Operators and a camera watch silicon melt and crystal at up to 1,420 °C through three round windows. This part carries the glass and is the same at all three. Datum: the window's axis, z = 0 at the face toward the furnace.

- Furnace side: two sit on 304L tubes, 80 outside and 70 bore; one on a 20 mm 304L door with a 70 mm hole. The joints must be vacuum tight, and the 70 mm view stays open.
- Glass: quartz, 86 across, 10 thick, underside at z = 18. It must touch no metal.
- Seal: FKM O-ring 75 x 3 under the glass, which must stay cool.
- Clamp ring: 116 outside, 8 thick, seated at z = 26, with four M5 x 10 screws on a 100 mm circle that reach 6 mm into this part.
- Cooling: water at 3 bar comes and goes by two nipples, in line across one side. Their shanks, 14 mm across and 18 mm long, are welded in.
- Load: vacuum presses the glass down with 0.1 MPa x π/4 x 81² = 0.5 kN.
- 60 a year.

The seat must seal glass to a hot chamber and keep its rubber ring cool. It is turned from 304L hollow bar, 116 mm outside and 70 mm bore like its neighbours, and 26 mm thick. Threads and water passage are milled, and it is electropolished after welding.

The pocket is 86.5 mm across and its floor is at z = 17.75. This leaves 0.25 mm of air beside and under the glass, which rests on the O-ring alone. The groove's floor at 15.75 squeezes the 3 mm cord to 2.25, a quarter.

Water crosses in a straight 9 mm hole, 43 mm from the axis and 9 mm up. It runs 2.25 mm under the level of the groove's floor, and the metal carries heat to it from the rest of the ring. A drilled hole in solid metal needs no welded cover that could leak into the vacuum. At both ends it widens to 14 mm for the nipples.

The wide ends start 28 mm from the middle of the passage, so that the nipples can be welded all round. On the side toward the window's axis the rim reaches 45.5 mm. The shanks end at 46 mm, 0.5 mm clear of it, and still stand 1.4 mm deep on the outer side. If the wide ends started at 22 mm, the shanks would end at 40 mm, 5.5 mm down their holes, where no weld reaches all round.

The M5 threads are blind, 7 mm deep, and stay clear of the water.

The part in CadQuery (millimetres):

```python
"""Window seat. Water crosses it in a drilled passage."""

import cadquery as cq

PORT_D = 80
WINDOW_D = 116
PITCH = {3: 0.5, 4: 0.7, 5: 0.8, 6: 1, 8: 1.25, 10: 1.5, 12: 1.75, 16: 2}
WINDOW_RING = (75, 3)


def tap(body, m, face, end, ring):
    """Blind threads from the face to end; the core is drilled three pitches deeper."""
    core = round(m - PITCH[m] + 0.01, 1)
    top = cq.Workplane("XY", origin=(0, 0, face))
    body = body.copyWorkplane(top).polarArray(*ring).hole(m, face - end)
    return body.copyWorkplane(top).polarArray(*ring).hole(core, face - end + 3 * PITCH[m])


def groove(bore, cord, face):
    """A groove for an O-ring: a quarter of squeeze under a glass whose underside is at face."""
    r = bore / 2
    return (
        cq.Workplane("XY", origin=(0, 0, face))
        .circle(r + 1.3 * cord)
        .circle(r)
        .extrude(-0.75 * cord)
    )


NIPPLE_D = 14
WINDOW_T, WINDOW_BORE, WINDOW_BOLTS, WINDOW_WATER = 26, PORT_D - 10, (50, 45, 360, 4), (43, 9)
PANE_D = 86
PANE_Z = 18
PANE_AIR = 0.25

body = cq.Workplane("XY").circle(WINDOW_D / 2).circle(WINDOW_BORE / 2).extrude(WINDOW_T)

pane = (
    cq.Workplane("XY", origin=(0, 0, PANE_Z - PANE_AIR))
    .circle(PANE_D / 2 + PANE_AIR)
    .extrude(WINDOW_T - PANE_Z + PANE_AIR)
)
body = body.cut(pane).cut(groove(*WINDOW_RING, PANE_Z))
body = tap(body, 5, WINDOW_T, WINDOW_T - 7, WINDOW_BOLTS)

water = cq.Workplane("XZ").moveTo(*WINDOW_WATER).circle(9 / 2).extrude(60, both=True)
body = body.cut(water)
for side in (1, -1):
    # from 28, the nipple's 18 mm shank ends just clear of the rim and can be welded all round
    nipple = (
        cq.Workplane("XZ", origin=(0, side * 28, 0))
        .moveTo(*WINDOW_WATER)
        .circle(NIPPLE_D / 2)
        .extrude(-side * (60 - 28))
    )
    body = body.cut(nipple)

result = body
```
